- Sits between the head of a draw screw and the last wedge of a clamp, and keeps the screw's free end from sagging when the clamp is loose.
- Datum: screw axis; heights in mm towards the flange.
- Screw: shank 2.5 across, head 4.5 across; pulls with up to 1,820 N while turning.
- Wedge in front: flat face 4.2 wide, from 2.3 below the axis to 3.2 above, with a 2.6 bore.
- Flange: underside 3.2 above the axis. A track runs along it: a 1.5 slit opening into a 3 mm round hole centred 5.2 above the axis.
- The part slides 5.9 along this track and must not turn with the screw.
- Room: 2.5 below the axis; 2.9 to the module wall on one side.
- Vacuum, 100 lockings, 400 a year.

The head turns under load, so it needs a hard face in front of the wedge. At 1,820 N it presses on a ring 4.5 mm outside and 2.7 mm inside, which is about 180 MPa. Hard 301 stainless strip, 1 mm thick, carries that. It is tumbled, passivated and given dry film to lower the friction.

The plate is 5.4 mm wide and covers nearly the whole face of the wedge. It ends 2.3 mm below the axis, level with the wedge, and stops 0.1 mm short of the flange.

A tongue 1.3 mm wide passes up through the slit to a round bead 2.8 mm across. The bead hangs in the 3 mm hole, so it carries the screw's free end, and the tongue keeps the washer from turning. Both have 0.2 mm of play in all, which covers the scatter of a laser cut. The whole outline is flat, so one cut from strip makes it.

The model, in CadQuery:

```python
"""Thrust washer. Its tongue runs in the flange's keyhole, so it cannot turn, and it carries the weight of the draw screw's free end."""

import cadquery as cq

CORNER_R = 0.5
M25_CLEAR = 2.7
LOCK_W = 5.4
INNER_H = 5.5  # the pieces that ride on the screw stay clear of the chassis
SCREW_DROP = 3.2
THRUST_T = 1
KEYHOLE_D = 3
KEYHOLE_Z = 2
SLIT_W = 1.5
KEYHOLE_PLAY = 0.2
BACK = (True, False, False)

plate = (
    cq.Workplane("XY", origin=(0, SCREW_DROP - INNER_H, 0))
    .box(LOCK_W, INNER_H - KEYHOLE_PLAY / 2, THRUST_T, centered=BACK)
    .edges("|Z")
    .fillet(CORNER_R)
)
tongue = (
    cq.Workplane("XY")
    .box(SLIT_W - KEYHOLE_PLAY, SCREW_DROP + KEYHOLE_Z, THRUST_T, centered=BACK)
    .moveTo(0, SCREW_DROP + KEYHOLE_Z)
    .circle((KEYHOLE_D - KEYHOLE_PLAY) / 2)
    .extrude(THRUST_T)
)
washer = (
    plate.union(tongue)
    .faces(">Z")
    .workplane(origin=(0, 0, 0))
    .hole(M25_CLEAR)
)

result = washer
```
